The last joint of a robot arm must turn a tool plate, and a part is needed to connect them. Measure z from the tool's face back toward the joint. The tool plate has a 2 mm thick, 60 mm rim, then a 49.96 mm spigot that ends at z 12, with four radial M3 threads at z 7.5. The joint's turning face lies at z 37: 33 mm across, with four M3 threads on a 26 mm circle and an 8 mm cable tube in the middle. Round it stands the fixed 52 mm joint body, which enters a 60 mm housing at z 52. The body's front, with a lip seal on the turning part, lies at z 41.5, and its screw heads reach to z 39.85. A silicone ring, 58 mm inside and 60 mm outside, is glued round the new part from z 39 to 45. At rest the tool hangs straight down. The joint gives 7.7 Nm, 19 Nm at peak, and the tool's load bends the connection by about 4 Nm. Keep splash off the turning gap. Yearly need: 60.

Everything here is round and on one axis, so I turn a cup from 6061-T6 bar and drill its holes in a jig.

The open end has a 50 mm bore for the plate's spigot, with a 5 mm wall that takes four countersunk M3 screws. At the other end a web carries the joint's face in a 33 mm recess, 1 mm deep, which centres it. The web is 3 mm thick there.

Its four screws go in through the open cup before the tool plate is fitted. At 19 Nm each carries 19 / (4 x 0.013) = 365 N, or about 73 MPa of shear on an M3 thread even without friction. The 22 mm left between plate and web holds the screw heads and the cable, which passes through a 12 mm hole.

Behind the web a 2 mm thick skirt reaches over the fixed body with 1 mm of radial room. It ends at z 51, 1 mm short of the housing, to shed splash. But with the tool hanging down the skirt opens upward: without a drain, water that gets in through the gap could stand up to z 51, 9.5 mm above the front of the joint's seal. So I drill four 3 mm drain holes radially through the skirt at z 39.3, in line with the plate's screws. They reach from z 37.8, 0.2 mm under the skirt's floor so that no lip is left, to z 40.8, so water runs out below the seal. The silicone ring would cover them from z 39 up. I ask its designer for four notches in its edge toward the tool, 4 mm wide and 2.5 mm high, and the ring is glued on with these over the holes.

The model, in build123d:

```python
"""Tool hub. The bright cup on J6; z runs from the tool's face back to the joint."""

import math
from dataclasses import dataclass
from build123d import *

FLANGE = 100
J6_OUT = 63
BAND_W, BAND_T, BAND_STRETCH, GAP = 9, 1, 1.2, 1
CLEAR = {2: 2.4, 2.5: 2.9, 3: 3.4, 4: 4.5, 5: 5.5, 6: 6.6, 8: 9}
SUNK_HEAD = {3: (6.72, 2), 4: (8.96, 2.5), 5: (11.2, 3)}  # ISO 10642: head, key
WAVE_WASHER_H = 0.5


@dataclass(eq=False)
class Drive:
    """One size of joint module. Its z runs from the output face to the board at the back."""

    name: str
    link_d: float
    d: float
    flange: tuple  # diameter, thickness
    bolts: tuple  # output: circle, thread, number
    roller: tuple  # crossed roller bearing: bore, outside, width
    spline: tuple  # circular spline: outside, width, bolt circle, pitch diameter
    cup: tuple  # flexspline: length, boss diameter, boss thickness, bolt circle, thread
    tube: tuple  # outside, wall
    ball: tuple  # rotor bearings: bore, outside, width
    motor: tuple  # outside, air gap diameter, rotor bore, stack, end winding
    brake: float  # length kept free for one
    pilot: float  # bore of the flexspline's boss
    rating: tuple  # N m rated and peak, degrees a second
    board: tuple  # diameter, screw circle, screw length
    tie: float  # length of the screws through the reducer
    radial: tuple  # screws to the link: number, length
    like: object = None  # the size that it takes its other parts from
    own: tuple = ()

    def __post_init__(self):
        self.large = self.d > 60
        self.roller_z = self.flange[1] + 0.5
        self.boss_z = self.roller_z + self.roller[2]
        self.radial_z = self.boss_z + self.roller[2] / 2
        self.mouth_z = self.radial_z - BAND_W / 2
        self.motor_z = self.boss_z + self.cup[0]
        self.spline_z = self.motor_z - self.spline[1]
        self.front_z = self.motor_z + 1.3
        self.winding_z = self.motor_z + 1 + self.ball[2]
        self.stack_z = self.winding_z + self.motor[4]
        self.end_z = self.stack_z + self.motor[3] + self.motor[4] + 2
        self.floor_z = self.end_z + 1.8
        self.rear_z = self.end_z + 1 - WAVE_WASHER_H - self.ball[2]
        self.ring_z = self.floor_z + self.brake + 0.5
        self.board_z = self.ring_z + 5.7
        self.band_bore = self.link_d - 2 * BAND_T - BAND_STRETCH
        self.window_d = self.brake + 4
        self.window_z = self.board_z - self.window_d / 2 - 1.5
        self.lead_r = self.motor[0] / 2 - 3

    def piece(self, part):
        return f"{self.name if part in self.own or not self.like else self.like.name} {part}"


SMALL = Drive("Small", link_d=60, d=52, flange=(33, 7), bolts=(26, 3, 4), roller=(20, 36, 8), spline=(50, 4.5, 44, 35.6), cup=(11.5, 25, 2.5, 15, 3),
              tube=(8, 0.8), ball=(12, 18, 4), motor=(38, 25, 18, 8, 3), brake=0, pilot=10, rating=(7.7, 19, 180), board=(49.5, 43, 16), tie=30, radial=(3, 8))
ON_BASE = (Align.CENTER, Align.CENTER, Align.MIN)
CUT = Mode.SUBTRACT


def level(z):
    return Plane.XY.offset(z)


def polar(r, angle, z=0):
    return Vector(r * math.cos(math.radians(angle)), r * math.sin(math.radians(angle)), z)


def bolt_circle(d, count, z=0, first=0):
    return [polar(d / 2, first + k * 360 / count, z) for k in range(count)]


def bosses(d, starts, way, length, mode=Mode.ADD):
    with Locations(*[Plane(start, z_dir=way) for start in starts]):
        Cylinder(d / 2, length, align=ON_BASE, mode=mode)


def holes(d, starts, way, depth):
    bosses(d, starts, way, depth, CUT)


def countersunk(m, mouths, depth, wider=0):
    """Holes for ISO 10642 heads; a mouth is (middle of the head's top, way in)."""
    head, bore = SUNK_HEAD[m][0], CLEAR[m] + wider
    for start, way in mouths:
        turned([(0, -2), (head + 0.2, -2), (head + 0.2, -0.1), (bore, (head - bore) / 2), (bore, depth), (0, depth)], Plane(start, z_dir=way), CUT)


def turned(profile, plane=Plane.XY, mode=Mode.ADD, rounds=None):
    """Revolves (diameter, z) points about the plane's z; rounds gives radii by point number."""
    with BuildSketch(Plane(plane.origin, x_dir=plane.x_dir, z_dir=-plane.y_dir)) as section:
        add(outline([(d / 2, z) for d, z in profile], rounds))
    revolve(section.sketch, Axis(plane.origin, plane.z_dir), mode=mode)


def outline(points, rounds=None):
    """A polygon; rounds is one radius for all corners, or radii by point number."""
    anticlockwise = sum(a[0] * b[1] - a[1] * b[0] for a, b in zip(points, points[1:] + points[:1])) > 0
    radii = rounds if isinstance(rounds, dict) else dict.fromkeys(range(len(points)) if rounds else (), rounds)
    with BuildSketch() as sketch:
        Polygon(*(points if anticlockwise else points[::-1]), align=None)
        for k, radius in radii.items():
            fillet(sketch.vertices().sort_by_distance((*points[k], 0))[0], radius)
    return sketch.sketch


def output_bolts(j, z):
    return bolt_circle(j.bolts[0], j.bolts[2], z, 45 * (j.bolts[2] == 4))


def output_seat(j, plane, floor):
    """The recess, pilot and bolt holes of the link that a module turns."""
    turned([(0, -floor), (j.tube[0] + 4, -floor), (j.tube[0] + 4, 0), (j.flange[0], 0), (j.flange[0], 1), (j.d + 2, 1), (j.d + 2, j.mouth_z), (0, j.mouth_z)], plane, CUT)
    holes(CLEAR[j.bolts[1]], [plane.from_local_coords(spot) for spot in output_bolts(j, 0)], -plane.z_dir, floor)


SMALL_R = SMALL.link_d / 2
SMALL_FLOOR = 3
TOOL_RIM = 2
TOOL_SPIGOT = 50
DRAIN_D, DRAIN_SINK = 3, 0.2  # the drains cut a little into the skirt's floor, so that no lip is left
HUB_SCREWS = [(polar(SMALL_R + 0.3, angle, 7.5), -polar(1, angle)) for angle in range(20, 360, 90)]

j, out = SMALL, FLANGE - J6_OUT
end, floor = out + j.mouth_z - GAP, out - SMALL_FLOOR
with BuildPart() as hub:
    turned([(TOOL_SPIGOT + 1, TOOL_RIM), (j.link_d, TOOL_RIM), (j.link_d, end - 12), (j.link_d - 2 * BAND_T, end - 12), (j.link_d - 2 * BAND_T, end), (0, end), (0, floor),
            (TOOL_SPIGOT, floor), (TOOL_SPIGOT, TOOL_RIM + 0.5)])
    output_seat(j, level(out), SMALL_FLOOR)
    countersunk(3, HUB_SCREWS, 6)
    for angle in range(20, 360, 90):  # drains at the skirt's foot, in line with the plate's screws; the silicone ring is notched over them
        holes(DRAIN_D, [polar(SMALL_R + 0.3, angle, out + 1 + DRAIN_D / 2 - DRAIN_SINK)], -polar(1, angle), 4)

result = hub.part
```
